- Links a steering crank to a wheel carrier on a field robot.
- Each end screws into a bought rod end: female M6, thread 14 deep, its mouth 30 mm from the ball's centre.
- Distance between the balls' centres: 201 mm with the wheels straight. It must be adjustable by a few millimetres to set the toe.
- Load: the steering drive peaks at 16 N m on a crank of 36 mm. Near full lock the rod's effective lever falls to 20.8 mm, which gives 770 N, push or pull.
- Works close to the ground, in wet soil, without paint or care.
- Four a year.

Between the mouths of the rod ends lie 201 - 60 = 141 mm. A rod of 165 mm leaves 12 mm of thread in each end, two diameters, with 2 mm to spare before the bottom.

Pushing is the critical case. A 6.35 mm rod has I = 80 mm⁴, and buckles over 201 mm at π² x 193,000 x 80 / 201² = 3.8 kN, almost five times the load. In the M6 thread's core 770 N make 43 MPa. So the next stock size above the thread is enough, and the rod stays plain between its ends.

Bright stainless 304 needs no coating in wet soil. Only the ends are turned down, and threaded over 20 mm each. That takes the rod end and a thin lock nut, with about 5 mm over. For setting the toe, each end can go up to 2 mm deeper.

The model, in CadQuery:

```python
"""Tie rod. Plain between its threaded ends."""

import cadquery as cq

LEAD_IN = 0.5


def turned(profile):
    """Revolves (radius, z) about z."""
    return cq.Workplane("XZ").polyline(profile).close().revolve(360, (0, 0), (0, 1))


TIE_ROD, TIE_ROD_D, TIE_ROD_THREAD = 165, 6.35, 20

r, run = TIE_ROD_D / 2, TIE_ROD_THREAD + 2
end = [(0, 0), (3 - LEAD_IN, 0), (3, LEAD_IN), (3, run), (r, run + r - 3)]

result = turned([(x, z - TIE_ROD) for x, z in end] + [(x, -z) for x, z in end[::-1]])
```
